- Two of these close the ends of a robot's hollow inner arm: 400 a year.
- The arm's end is flat, 82 mm high and 142 mm wide at top and bottom. Its flanks bulge to 150 mm at mid-height, and its corners have a 2.5 mm radius.
- Opening: 112 x 46 mm, starting 18 mm above the underside.
- Threads: M3, 9 mm deep, 66 mm to each side of the middle, 5 and 77 mm above the underside.
- When the arm is set to zero, a fitter sights its middle plane against a 1 mm wide mark on a block just below the arm's rear end. The cap must show that plane at its lower edge.
- It swings with the arm and carries no load. Dry hall, IP40.

The cap only covers a hole and carries a sighting mark, so it is a laser-cut plate in 5052-H32, 3.04 mm thick and powder coated. It takes the beam's own outline, bulge and corners included, so the end looks and feels continuous.

Countersunk M3 screws keep the swinging end free of heads. The cones are 1.7 mm deep and leave 1.4 mm of hole under them.

The zero mark is a groove 1 mm wide, 7 long and 0.3 deep, running up from the lower edge on the middle plane. It matches the width of the mark it is sighted against. Only the rear end needs it, but putting it on every cap leaves one part for both ends.

The part in build123d (millimetres):

```python
"""Inner arm cap, lying on its inner face: x runs across the arm from its middle plane, y up from its underside."""

from types import SimpleNamespace as Sizes
from build123d import *

def grid(dx, dy, centre=(0, 0)):
    """The four corners of a hole pattern."""
    return [(centre[0] + i * dx / 2, centre[1] + j * dy / 2) for i, j in ((-1, -1), (1, -1), (1, 1), (-1, 1))]


CLEAR = {3: 3.4, 4: 4.5, 5: 5.5, 6: 6.6, 8: 9, 10: 11}  # ISO 273 medium
COUNTERSINK = 2.24  # ISO 10642 head, times the thread
ARM = Sizes(front=-667, rear=68, width=142, height=82, room_w=112, floor=18, roof=64, room_r=8, screws=grid(132, 72, (0, 41)))
BULGE, BEAM_CORNER = 4, 2.5
CAP_T = 3.04
TICK_L = 7
TICK_W = 1
TICK_DEPTH = 0.3


def outline(*corners):
    """A flat shape through corners (x, y) or (x, y, radius)."""
    with BuildSketch() as sketch:
        Polygon(*[c[:2] for c in corners], align=None)
        for x, y, radius in (c for c in corners if len(c) > 2 and c[2]):
            fillet(sketch.vertices().sort_by_distance((x, y, 0))[0], radius)
    return sketch.sketch


def oblong(x0, x1, y0, y1, radius=0):
    return outline((x0, y0, radius), (x1, y0, radius), (x1, y1, radius), (x0, y1, radius))


def layer(shape, z0, z1, plane=Plane.XY, mode=Mode.ADD):
    """Extrudes a flat shape between two levels of a plane."""
    extrude(plane.offset(z0) * shape, amount=z1 - z0, dir=plane.z_dir, mode=mode)


def pocket(shape, z0, z1, plane=Plane.XY):
    layer(shape, z0, z1, plane, Mode.SUBTRACT)


def bosses(points, d, z0, z1, plane=Plane.XY, mode=Mode.ADD):
    with Locations(plane.offset((z0 + z1) / 2)), Locations(*points):
        Cylinder(d / 2, abs(z1 - z0), mode=mode)


def holes(points, d, z0, z1, plane=Plane.XY):
    bosses(points, d, z0, z1, plane, Mode.SUBTRACT)


def countersinks(points, d, top_d, face, way, plane=Plane.XY):
    """90 degree mouths on holes of d; way is +1 or -1, into the metal."""
    depth = (top_d - d) / 2
    with Locations(plane.offset(face + way * depth / 2)), Locations(*points):
        Cone(*(top_d / 2, d / 2)[::way], depth, mode=Mode.SUBTRACT)


def screwed_plate(shape, thickness, points, m):
    """A flat cover with countersunk holes in its upper face."""
    layer(shape, 0, thickness)
    holes(points, CLEAR[m], 0, thickness)
    countersinks(points, CLEAR[m], COUNTERSINK * m, thickness, -1)


def beam_shape(b):
    """A beam's outline, seen from its end: flat top and bottom, bulging flanks."""
    with BuildSketch() as shape:
        with BuildLine():
            for side in (-1, 1):
                ThreePointArc((side * b.width / 2, 0), (side * (b.width / 2 + BULGE), b.height / 2), (side * b.width / 2, b.height))
            for z in (0, b.height):
                Line((-b.width / 2, z), (b.width / 2, z))
        make_face()
        fillet(shape.vertices(), BEAM_CORNER)
    return shape.sketch


b = ARM

with BuildPart() as part:
    screwed_plate(beam_shape(b), CAP_T, b.screws, 3)
    pocket(oblong(-TICK_W / 2, TICK_W / 2, 0, TICK_L), CAP_T - TICK_DEPTH, CAP_T)  # the tick on the arm's centre line

result = part.part
```
